A closed motor sheds about 107 W through its fins, and this fan must drive the air over them. It turns at 1,674 rpm in either direction, in air up to 40 °C with dust and oil mist.

It sits on the shaft's end. From the shoulder, taken as zero, the shaft is 9.08 mm in diameter for 16 mm, with a flat 3.6 mm from the axis along its whole length. A groove at 12 mm takes a retaining ring, 14 mm across.

Behind, the bearing housing ends 2 mm short of the shoulder. In front, a grille lies at 30 mm, with openings between radii 14.5 and 44 mm. The cover around it leaves a free radius of 53 mm. Air enters through the grille and must leave outward, where the cover turns it back along the motor. 6,000 a year.

Because the motor reverses, curved blades would suit only one direction. Nine straight radial blades move air outward both ways.

At this volume one moulding in PA6-GF30 is the plain choice. Disc and blades are 2 mm thick for even cooling, and the blades taper by 0.7° to leave the mould. The disc is 92 mm across, 7 mm clear of the cover, and sits on the motor side, so air drawn through the grille must turn outward. The blades reach 22 mm, 8 mm short of the grille. Toward the centre they slope down to 6 mm, which opens an eye for the incoming air and access to the retaining ring.

The hub is 12 mm long and ends at the ring groove. Its 9 mm bore grips the shaft by 0.08 mm, and a flat carries the torque. The first 4 mm of the bore are slightly conical and round, to start the press straight.

The model, in CadQuery:

```python
"""Fan."""

from math import radians, sqrt, tan
import cadquery as cq

DRAFT = 1
EDGE = 0.3
FAN_D = 92
FAN_H = 22
FAN_HUB = 12
FAN_SEAT = 9
FAN_FLAT = 3.6
BLADES = 9
PLASTIC = 2


def slope(angle):
    return tan(radians(angle))


def turned(profile):
    return cq.Workplane("XZ").polyline(profile).close().revolve(360, (0, 0, 0), (0, 1, 0))


def drafted(d, tip, root, angle):
    """A moulded round boss with draft, d across at its tip."""
    return turned([(0, tip), (d / 2, tip), (d / 2 + abs(tip - root) * slope(angle), root), (0, root)])


blades = (
    cq.Workplane("XY")
    .polarArray(FAN_D / 4 + 2, 0, 360, BLADES)
    .rect(FAN_D / 2 - 6, PLASTIC)
    .extrude(FAN_H, taper=0.7)
)

half_flat = sqrt((FAN_SEAT / 2) ** 2 - FAN_FLAT**2)
seat = (
    cq.Workplane("XY")
    .moveTo(FAN_FLAT, -half_flat)
    .lineTo(FAN_FLAT, half_flat)
    .threePointArc((-FAN_SEAT / 2, 0), (FAN_FLAT, -half_flat))
    .close()
    .extrude(FAN_H)
)

fan = (
    cq.Workplane("XY")
    .circle(FAN_D / 2)
    .extrude(PLASTIC)
    .union(blades)
    .cut(turned([(0, FAN_HUB / 2), (12, FAN_HUB / 2), (30, FAN_H), (0, FAN_H)]))
    .union(drafted(FAN_SEAT + 5, FAN_HUB, 0, DRAFT))
    .cut(seat)
    .cut(turned([(FAN_SEAT / 2 + EDGE, 0), (FAN_SEAT / 2, 4), (FAN_FLAT - EDGE, 5), (0, 5), (0, 0)]))
)

result = fan
```
